A robot's brush head hangs from a horizontal hinge and would drop onto the glass. This part, fixed to the head's beam, rests on the end of an adjusting bolt and so sets the brush height. From the hinge axis, the M8 bolt's end is 9.3 mm ahead and 54 mm below; the bolt lies level and points forward. The middle of the beam's rear face is 31 mm ahead and 6.3 mm below, and the beam leans 30 degrees forward at its top. It is a 40 mm high profile with two slots, 20 mm apart, that take M5 slot nuts anywhere along it. The head weighs on the hinge with 9.4 N m, so the bolt pushes with about 170 N. The head swings 8.5 degrees down and 10 up from this position, in spray and grit. One robot needs one, 200 a year.

The beam leans and the bolt is level, so the part needs two faces 30 degrees apart. One bend in a laser-cut strip gives both. The upper leg lies on the beam; the lower one hangs vertically, so the bolt meets it squarely at the normal setting. It reaches 14 mm below the bolt's axis, which leaves room for the contact to wander as the head swings.

I use 5 mm 5052 aluminium, 100 mm wide, with a 5 mm inside radius and powder coat. The bolt pushes about 31 mm below the beam's edge: 170 N × 31 mm = 5.3 N m, or 13 MPa. That leaves plenty for bumps.

Two upright slots, 60 mm apart, each take two M5 screws. They are 5.5 mm wide with end centres 26 mm apart, so with the screws at 20 mm the plate can shift 3 mm either way before it is tightened.

The part in build123d (millimetres):

```python
"""Height plate, as it sits on the robot: x runs along the beam from the plate's middle, y forward, z up. The hinge axis lies at y = 707, z = 154."""

from build123d import *

SIDES = (-1, 1)
CLEAR = {3: 3.4, 4: 4.5, 5: 5.5, 6: 6.6, 8: 9}  # clearance holes
PROFILE_H = 40
PIVOT_Y = 707
PIVOT_Z = 154
PIVOT_V = -10
HEAD_TILT = 30
HEAD = Pos(0, PIVOT_Y, PIVOT_Z) * Rot(-HEAD_TILT, 0, 0) * Pos(0, 0, -PIVOT_V)
BEAM_U = 30
HEIGHT_T = 5
HEIGHT_W = 100
HEIGHT_HOLE_X = 30
HEIGHT_SLOT = 26
HEIGHT_KNEE = -34
HEIGHT_Z = 100


def seat(at, way, x_dir=None):
    """A place whose z points along way."""
    return Plane(origin=at, x_dir=x_dir, z_dir=way).location


def on_beam(x, u, v, way=-1):
    """A place on the head: z points out of the beam's rear face, x along the beam."""
    return HEAD * seat((x, u, v), (0, way, 0), (1, 0, 0))


def side_view(place):
    return place.position.Y, place.position.Z


def folded(plane, points, t, radius=None):
    """The section of sheet t thick, folded along a centre line."""
    with BuildSketch(plane) as section:
        with BuildLine():
            FilletPolyline(*points, radius=(radius or t) + t / 2)
        trace(line_width=t)
    return section.sketch


HEIGHT_PATH = [side_view(HEAD * Pos(0, BEAM_U - HEIGHT_T / 2, v)) for v in (PROFILE_H / 2 + 2, HEIGHT_KNEE)]
HEIGHT_PATH.append((HEIGHT_PATH[1][0], HEIGHT_Z - 14))

with BuildPart() as plate:
    extrude(folded(Plane.YZ, HEIGHT_PATH, HEIGHT_T, 5), amount=HEIGHT_W / 2, both=True)
    with BuildSketch(*[Plane(on_beam(s * HEIGHT_HOLE_X, BEAM_U - HEIGHT_T, 0)) for s in SIDES]):  # each slot takes two screws
        SlotCenterToCenter(HEIGHT_SLOT, CLEAR[5], rotation=90)
    extrude(amount=-HEIGHT_T, mode=Mode.SUBTRACT)

result = plate.part
```
